A foam generator of about 105 kg stands on a robot's deck and is wider than the deck, so a rail is needed under its floor's edge on each side. Measured from the rail's front end, the floor is 325 mm long and is screwed down from above with M6 at 35 and 290 mm, 12.5 mm in from the generator's outer side, through 3 mm of sheet. Two cross beams, 40 mm wide and 25 mm high, meet the rail's inner face at 60 and 215 mm, flush at top and bottom. Each rail takes half the weight, with knocks of 3 g, in spray and foam. Yearly need: 80.

The beams' height and the screws' distance from the edge both point to a 25 mm square bar: it lies flush with the beams and puts the threads on its centre line. I saw it from S235, which welds to the beams without preparation, and paint it after welding.

The worst place is the rear end, where the screw at 290 mm overhangs the beam at 215 mm. Half of 105 kg at 3 g is 1,545 N, shared by two screws: 773 N x 75 mm / 2,604 mm³ = 22 MPa. A thinner section would carry that, but wouldn't hold the threads as well.

The M6 threads are 15 mm deep and the drill stops at 18 mm, so the underside stays closed and no water creeps through. A 16 mm screw gets 13 mm of grip, over twice its diameter.

The model, in CadQuery:

```python
"""Side rail. The origin is at mid-length on the underside; the front end is at x = -162.5."""

import cadquery as cq

PITCH = {3: 0.5, 4: 0.7, 5: 0.8, 6: 1, 8: 1.25, 10: 1.5, 12: 1.75, 20: 2.5}
CORE = {3: 2.5, 4: 3.3, 5: 4.2, 6: 5, 8: 6.8, 10: 8.5, 12: 10.2, 20: 17.5}
CHAMBER_L = 325
RAIL_H = 25
SIDE_RAIL_SCREWS = 255
RAIL_TAP = 15


def drilled_depth(m, depth):
    return depth + 3 * PITCH[m]


def make_side_rail():
    screws = [(-SIDE_RAIL_SCREWS / 2, 0), (SIDE_RAIL_SCREWS / 2, 0)]
    return (
        cq.Workplane("XY")
        .box(CHAMBER_L, RAIL_H, RAIL_H, centered=(True, True, False))
        .faces(">Z")
        .workplane(origin=(0, 0, RAIL_H))
        .pushPoints(screws)
        .hole(6, RAIL_TAP)
        .pushPoints(screws)
        .hole(CORE[6], drilled_depth(6, RAIL_TAP))
    )


result = make_side_rail()
```
